A robot's steel lid, 1.5 mm thick, is lifted by a gas spring on one side and stopped by a cord tether on the other. Each needs an anchor under the lid. One design should serve both, so 300 a year.

Datum: the lid's flat underside. Each anchor holds an M6 screw, parallel to the hinge, with its axis 19.2 mm below that face. The screws sit 49.7 mm (spring) and 216.2 mm (tether) from the hinge line, measured along the lid. The eyes are 6 wide; the spring's stands 5 mm clear of the anchor on a spacer, the tether's lies against it.

The spring pushes with 60 N. If someone leans on the open lid's front edge with 100 N, the tether pulls with about 300 N, at about 31° to the lid and away from its underside. Both forces act in the plane square to the hinge. The outside of the lid must stay smooth and watertight. It's used outdoors.

No screw may pass the lid, so the anchor is welded on. I make it an angle of 2 mm DC01, laser-cut with one bend. It suits welding to a thin steel lid.

The forces lie in the plane of the hanging leg, which is its stiff direction. The leg is 56 mm long, so the tether's pull is spread along the weld. Of the 300 N, 257 N run along the lid, 19 mm below it: 4.9 N m over 56 mm is about 88 N at the weld's ends. The pull away from the lid is 155 N and adds about 77 N at each end, so the harder-loaded end carries about 165 N. A 20 mm flange lies against the lid and spreads the load in the thin sheet.

The tether's eye sits about 4 mm to the side of the leg's middle. That loads the leg with 1.3 N m; taken wholly as bending, over 56 × 2²/6 = 37 mm³, it is about 34 MPa, well within mild steel.

The hole is 6.2 mm for the M6 screw, with 9 mm of metal from its centre to the lower edge.

CAD program (FreeCAD, mm):

```python
"""Stay lug."""

import math
import FreeCAD as App
import Part
from FreeCAD import Vector

RIM_Z = 440
HINGE_Y = -134
LID_SLOPE = 9.5
SEAL_GAP = 2
STAY_EYE = (-179, 415)
LUG_T, LUG_LONG = 2, 56


def polar(r, angle, centre=(0, 0)):
    return centre[0] + r * math.cos(math.radians(angle)), centre[1] + r * math.sin(math.radians(angle))


def heading(a, b):
    return math.degrees(math.atan2(b[1] - a[1], b[0] - a[0]))


def turned(point, angle, centre=(0, 0)):
    return polar(math.dist(point, centre), heading(centre, point) + angle, centre)


STAY_ON_LID = turned((STAY_EYE[0] - HINGE_Y, STAY_EYE[1] - RIM_Z), -LID_SLOPE)

drop = SEAL_GAP - STAY_ON_LID[1]
foot = -drop - 9
inner = LUG_T
outer = inner + LUG_T
bend = (outer, -outer)


def at(x, z):
    return Vector(x, -LUG_LONG / 2, z)


# The section of the bent sheet
section = Part.Wire([
    Part.LineSegment(at(20, 0), at(outer, 0)).toShape(),
    Part.Arc(at(outer, 0), at(*polar(outer, 135, bend)), at(0, -outer)).toShape(),
    Part.LineSegment(at(0, -outer), at(0, foot)).toShape(),
    Part.LineSegment(at(0, foot), at(LUG_T, foot)).toShape(),
    Part.LineSegment(at(LUG_T, foot), at(LUG_T, -outer)).toShape(),
    Part.Arc(at(LUG_T, -outer), at(*polar(inner, 135, bend)), at(outer, -LUG_T)).toShape(),
    Part.LineSegment(at(outer, -LUG_T), at(20, -LUG_T)).toShape(),
    Part.LineSegment(at(20, -LUG_T), at(20, 0)).toShape(),
])
lug = Part.Face(section).extrude(Vector(0, LUG_LONG, 0))
lug = lug.cut(Part.makeCylinder(3.1, LUG_T + 2, Vector(-1, 0, -drop), Vector(1, 0, 0)))

result = lug
Part.show(result)
```
